Design the bar that ties the left and right posts of a robot's control cabinet. There are four per cabinet, front and rear, top and bottom, and I want one drawing for all: 160 a year.

The posts are 40 mm square and their facing sides are 400 mm apart. At each end one M8 screw comes through the post on the bar's centre line and reaches 17.5 mm into the bar.

Measured from the bar's middle, plates bolt on with M8 at ±108 and ±140 mm at the top front, ±100 at the top rear and ±125 at the bottom. An equipment plate takes M5 at ±160 on the inner side of the rear bars, and corner plates take M5 at ±120 on the outer side of the top front one. Cable ties may land anywhere.

The worst load is a robot arm on the top front bar: 600 N down, shared by the screws at ±108. When the arm stops hard while it reaches out to one side, it also tilts across these two screws with up to 220 N·m. Dry, indoors.

Four places with four different hole patterns rule out drilled fixings if one drawing is to serve. A 40 x 40 profile in 6063-T6 with a slot along each side takes M5 and M8 slot nuts at any position, and lies flush with the posts.

It is sawn to 400 mm. The profile's 6.8 mm core hole is already the tapping size for M8, so each end is simply tapped, 20 mm deep for the 17.5 mm of screw.

The section's second moment is about 10 cm⁴. The arm puts 300 N on each side, 92 mm from a post: 27.6 N·m, and 27,600 × 20 / 104,000 = 5 MPa. The sideways tilt adds 220,000 / 216 = 1,020 N down at one screw and up at the other, if this bar takes all of it: 1,320 N down and 720 N up. The post beside the pressed screw then carries (1,320 × 308 - 720 × 92) / 400 = 851 N, which makes 78.3 N·m and 78,300 × 20 / 104,000 = 15 MPa. The bar would bear far more; the 40 mm size follows the posts and gives room for the slots.

CAD program (build123d, mm):

```python
"""Cross rail."""

import math
from types import SimpleNamespace
from build123d import *

PITCH = {2: 0.4, 2.5: 0.45, 3: 0.5, 4: 0.7, 5: 0.8, 6: 1, 8: 1.25, 10: 1.5, 16: 2}  # ISO 261
CABINET_HALF = 242
PANEL_T = 2
PROFILE = 40
SLOT_LIP = 4.3
SLOT_DEPTH = 12.2
POST_X = CABINET_HALF - PANEL_T - PROFILE / 2
DOWN = Rot(180, 0, 0)
DRILLED = []  # the hole table of the pieces built so far


def sin(degrees):
    return math.sin(math.radians(degrees))


def cos(degrees):
    return math.cos(math.radians(degrees))


def outline(corners, plane=Plane.XY):
    """A sketch through corners (u, v). A third number chamfers the corner, or rounds it if negative."""
    points, ends = [Vector(c[:2]) for c in corners], []
    with BuildSketch() as sketch:
        with BuildLine():
            for k, (corner, p) in enumerate(zip(corners, points)):
                size = corner[2] if len(corner) == 3 else 0
                back, on = (points[k - 1] - p).normalized(), (points[(k + 1) % len(points)] - p).normalized()
                half = back.get_angle(on) / 2
                leg = size if size >= 0 else -size * cos(half) / sin(half)
                ends.append((p + back * leg, p + on * leg))
                if size > 0:
                    Line(*ends[-1])
                elif size < 0:
                    ThreePointArc(ends[-1][0], p + (back + on).normalized() * (size - size / sin(half)), ends[-1][1])
            for k in range(len(ends)):
                Line(ends[k - 1][1], ends[k][0])
        make_face()
    face = sketch.face()
    return plane * (face if face.normal_at().Z > 0 else -face)


def section(corners):
    """The half section of a round piece, from corners (diameter, z)."""
    return outline([(c[0] / 2, *c[1:]) for c in corners], Plane.XZ)


def holes(places, d, depth, blind=False, sink=0, counterbore=None, tap=0, tap_depth=0, pitch=0, ream=False):
    """Drills into the piece being built, against the Z of each place."""
    corners = []
    if sink:
        corners += [(sink, 0), (d, (d - sink) / 2)]
    elif counterbore:
        corners += [(counterbore[0], 0), (counterbore[0], -counterbore[1]), (d, -counterbore[1])]
    elif tap and blind:
        corners += [(tap, 0), (tap, -tap_depth), (d, -tap_depth)]
    else:
        corners += [(tap or d, 0)]
    corners += [(corners[-1][0], -depth), (0, -depth - 0.3 * d * blind), (0, 0.2), (corners[0][0], 0.2)]
    drill = Solid.revolve(Rot(0, 0, 20) * section(corners), 360, Axis.Z)
    with Locations(*places):
        add(drill, mode=Mode.SUBTRACT)
    DRILLED.append(SimpleNamespace(places=places, d=d, depth=depth, blind=blind, sink=sink, counterbore=counterbore, tap=tap, tap_depth=tap_depth, pitch=pitch, ream=ream))


def profile_section():
    half, floor = PROFILE / 2, PROFILE / 2 - SLOT_DEPTH
    side = [(half + 1, 4.1), (half - SLOT_LIP, 4.1), (half - SLOT_LIP, 10), (13, 10), (floor, 4.8)]
    with BuildSketch() as sketch:
        RectangleRounded(PROFILE, PROFILE, 3)
        Circle(3.4, mode=Mode.SUBTRACT)
        with PolarLocations(0, 4):
            add(outline(side + [(x, -y) for x, y in side[::-1]]), mode=Mode.SUBTRACT)
        with GridLocations(30, 30, 2, 2):
            RectangleRounded(6.4, 6.4, 1.2, mode=Mode.SUBTRACT)
    return sketch.sketch


length = 2 * POST_X - PROFILE

with BuildPart() as rail:
    extrude(profile_section(), length / 2, both=True)
    holes([Pos(0, 0, length / 2), Pos(0, 0, -length / 2) * DOWN], 6.8, 24, blind=True, tap=8, tap_depth=20, pitch=PITCH[8])

result = rail.part
```
